- Stops an adjusting needle from being screwed out of an air cylinder's cap while under pressure.
- It sits in a 10 mm round mouth in cast aluminium, 2.2 mm deep from the cap's side. Below the mouth an 8 mm bore continues.
- The needle has a 5 mm neck, which must turn and slide freely through this part, and a 7.9 mm shoulder below it, which must be caught at 2.2 mm depth.
- A 2.5 mm key reaches the needle from outside.
- Air pushes the needle outward with 50 N at 1.0 MPa, and 75 N at proof.
- Fitted from outside in one push, with no thread or groove in the mouth. Nothing may project from the cap.
- -20 to 70 °C, factory air.
- Two per cylinder: 40,000 a year.

A smooth mouth and a single push call for a ring that grips by itself. This one is stamped from 0.4 mm C45 strip and spring-tempered, so its teeth bend going in and bite when pushed back.

Six teeth, 2 mm wide, rake outward at 45 degrees. Their corners are formed 0.15 mm beyond the mouth's radius. Outward force on the needle drives them deeper into the softer aluminium. I estimate that they hold about 500 N, well above the 75 N at proof, and a pull test must confirm it.

The 5.4 mm hole clears the 5 mm neck and catches the 7.9 mm shoulder.

The weak point is a fitter who forces the key past the open stop. The thread multiplies his effort, and the teeth can then plough out of the aluminium. With friction of 0.15 in the needle's M6 x 0.5 thread and under the ring, 500 N takes only about 0.5 N m: 10 N at the end of a 50 mm key. So the needle must not hang on the ring alone. I ask its designer to keep 5 mm of full thread engaged at the open stop, which is 10 turns, and to let its O-ring leave the 8 mm bore within the first 5. A forced needle then lifts the ring out of the mouth and hisses, while 2.5 mm of thread still holds it against the air. Whoever turns on through the hiss can still take it out. The ring marks the open end but can't withstand force, so the cylinder's instructions must say: stop turning where the needle stops, and vent the cylinder before freeing a needle that sticks.

CAD program (FreeCAD, mm):

```python
"""Needle retainer. Push-in ring: the teeth rake back toward +z, so that it goes in and doesn't come out.

z = 0 is the ring's inner face, 2.2 mm below the cap's side; +z points out of the mouth."""

import math
import FreeCAD as App
import Part
from FreeCAD import Vector

MOUTH_D = 10
RETAINER_T, RETAINER_D, RETAINER_HOLE_D = 0.4, 7.2, 5.4
TEETH, TOOTH_W, TOOTH_ROOT, TOOTH_BEND_R, TOOTH_ANGLE, TOOTH_BITE = 6, 2, 3.7, 0.6, 45, 0.15  # the teeth are drawn as formed, larger than the bored mouth


def tooth_length():
    """The straight end of a retainer's tooth, whose corners bite into the mouth."""
    reach = math.sqrt((MOUTH_D / 2 + TOOTH_BITE) ** 2 - (TOOTH_W / 2) ** 2)
    angle = math.radians(TOOTH_ANGLE)
    return (reach - TOOTH_ROOT - (TOOTH_BEND_R + RETAINER_T) * math.sin(angle)) / math.cos(angle)


def bend_point(radius, degrees):
    """A point of the tooth's bend, by its radius and the angle turned from the flat."""
    angle = math.radians(degrees)
    return Vector(
        TOOTH_ROOT + radius * math.sin(angle),
        -TOOTH_W / 2,
        TOOTH_BEND_R + RETAINER_T - radius * math.cos(angle),
    )


outer = [bend_point(TOOTH_BEND_R + RETAINER_T, a) for a in (0, TOOTH_ANGLE / 2, TOOTH_ANGLE)]
inner = [bend_point(TOOTH_BEND_R, a) for a in (0, TOOTH_ANGLE / 2, TOOTH_ANGLE)]
angle = math.radians(TOOTH_ANGLE)
straight = Vector(math.cos(angle), 0, math.sin(angle)) * tooth_length()
start = Vector(RETAINER_HOLE_D / 2, -TOOTH_W / 2, 0)
start_top = start + Vector(0, 0, RETAINER_T)

profile = Part.Wire([
    Part.LineSegment(start, outer[0]).toShape(),
    Part.Arc(*outer).toShape(),
    Part.LineSegment(outer[2], outer[2] + straight).toShape(),
    Part.LineSegment(outer[2] + straight, inner[2] + straight).toShape(),
    Part.LineSegment(inner[2] + straight, inner[2]).toShape(),
    Part.Arc(*reversed(inner)).toShape(),
    Part.LineSegment(inner[0], start_top).toShape(),
    Part.LineSegment(start_top, start).toShape(),
])
tooth = Part.Face(profile).extrude(Vector(0, TOOTH_W, 0))

ring = Part.makeCylinder(RETAINER_D / 2, RETAINER_T)
ring = ring.fuse([tooth.rotated(Vector(0, 0, 0), Vector(0, 0, 1), i * 360 / TEETH) for i in range(TEETH)])
ring = ring.cut(Part.makeCylinder(RETAINER_HOLE_D / 2, RETAINER_T))

result = ring.removeSplitter()
Part.show(result)
```
